This is the cylindrical housing of a diesel particulate filter, hung under a van.

- A ceramic core, 146 mm across and 295 mm long, sits on its axis, wrapped in a fibre mat that needs a gap of 4.5 mm all round.
- Measured from either end of the shell, a retaining ring fills the first 15 mm and a squeezed gasket the next 5.5 mm; then the core begins.
- A cone will slip 8 mm over each end and be joined gas-tight. Its skirt will be sized to suit the shell.
- The mat presses outward with an estimated 0.45 MPa, and the gas adds 0.06 MPa.
- The core reaches 650 °C. Outside there is road water and salt.
- The housing may be up to 180 mm across, cones included.
- 3,000 a year.

The neighbours set the inside: 146 + 2 x 4.5 gives a 155 mm bore, and 295 + 2 x 20.5 gives a length of 336 mm. The wall and the way to make it are mine.

I roll the shell from 1.5 mm titanium-stabilised ferritic stainless, 430Ti, which resists heat and salt and can be welded without annealing. The outside is then 158 mm. Mat and gas together give 0.51 x 77.5 / 1.5 = 26 MPa of hoop stress, low enough to leave plenty for the loss of strength when hot.

A laser-cut blank and one straight butt seam need no special die at this volume. The edges meet with a 0.2 mm gap, fused without filler and planished flush, so that the cones slip on outside and the mat lies flat inside. The blank has no holes, which keeps the rolling even.

The model, in FreeCAD:

```python
"""Shell. The axis is z, with one end at z = 0; +y points down as it hangs under the van."""

import FreeCAD as App
import Part
from FreeCAD import Vector

WALL = 1.5
SHELL_D = 158
SHELL_L = 336
SEAM_GAP = 0.2                                  # butt seam underneath, fused without filler and planished flush
SHELL_BORE = SHELL_D - 2 * WALL


def tube(d, bore, length):
    return Part.makeCylinder(d / 2, length).cut(Part.makeCylinder(bore / 2, length))


seam = Part.makeBox(
    SEAM_GAP, 4 * WALL, SHELL_L,
    Vector(-SEAM_GAP / 2, SHELL_D / 2 - 2 * WALL, 0),
)
shell = tube(SHELL_D, SHELL_BORE, SHELL_L).cut(seam)

result = shell
Part.show(result)
```
